Operators want to see the feed rolls turn without opening the feeder. The steel lid has an opening for that, 128 mm long and 54 mm high with 10 mm corner radii. Design what closes it.

It goes on the lid's inner side, which is flat and powder coated. Measured from the middle of the opening, a hexagon post, 8 mm across flats, stands right behind the lid 39 mm further down. The wire drive and its cable lug stay more than 45 mm behind the lid. Spatter and dust must stay out, and the pane must hold when the lid is dropped on a bench. Steel and pane will warm up and cool down together beside the welding. There is no other load. We build 600 feeders a year.

A flat pane stuck behind the opening is enough. I take 3 mm clear acrylic. It cuts cleanly on the laser and comes off with smooth edges, so they need no polishing. But the cut leaves stress in them, and adhesive or cleaner can then start cracks. So the panes are annealed before gluing: two hours at 80 °C, then slow cooling.

The pane is 138 × 64 mm, which laps the steel by 5 mm on every side. That lap is the gluing face. It can't grow much downward: the pane's lower edge lies 32 mm below the middle, and the post begins at 34.4 mm if one of its corners points up, so only 2.4 mm is sure to be left.

The corners have a 15 mm radius, the opening's 10 mm plus the lap, so the glue line keeps its width all the way round.

There are no screw holes, because acrylic cracks easily from them when a lid is dropped. An elastic adhesive also lets pane and steel expand differently.

The model, in build123d:

```python
"""Feeder window."""

import math
from build123d import *

UP = Location()


def outline(at, *corners):
    """A closed wire in the plane at, through corners (u, v) or (u, v, radius); a negative radius is a chamfer."""
    points, bends = [Vector(c[0], c[1]) for c in corners], []
    for k, corner in enumerate(corners):
        p, r = points[k], corner[2] if len(corner) > 2 else 0
        a, b = (points[k - 1] - p).normalized(), (points[(k + 1) % len(points)] - p).normalized()
        half = math.radians(a.get_angle(b)) / 2
        if r > 0:
            bends.append((p + a * (r / math.tan(half)), p + (a + b).normalized() * (r / math.sin(half) - r), p + b * (r / math.tan(half))))
        else:
            bends.append((p - a * r, p - b * r) if r else (p,))
    edges = []
    for bend, following in zip(bends, bends[1:] + bends[:1]):
        edges += [(Edge.make_line if len(bend) == 2 else Edge.make_three_point_arc)(*bend)] if len(bend) > 1 else []
        edges += [Edge.make_line(bend[-1], following[0])] if (bend[-1] - following[0]).length > 1e-6 else []
    return at * Wire(edges)


def rectangle(u0, u1, v0, v1, r=0):
    return (u0, v0, r), (u1, v0, r), (u1, v1, r), (u0, v1, r)


def prism(at, corners, z0, z1, mode=Mode.ADD):
    extrude(Face(outline(at * Pos(0, 0, z0), *corners)), z1 - z0, dir=Plane(at).z_dir, mode=mode)


def centred(length, width, r=0):
    return rectangle(-length / 2, length / 2, -width / 2, width / 2, r)


WINDOW = (128, 54)
WINDOW_LAP = 5
PANE = 3

with BuildPart() as window:
    prism(UP, centred(WINDOW[0] + 2 * WINDOW_LAP, WINDOW[1] + 2 * WINDOW_LAP, 10 + WINDOW_LAP), 0, PANE)

result = window.part
```
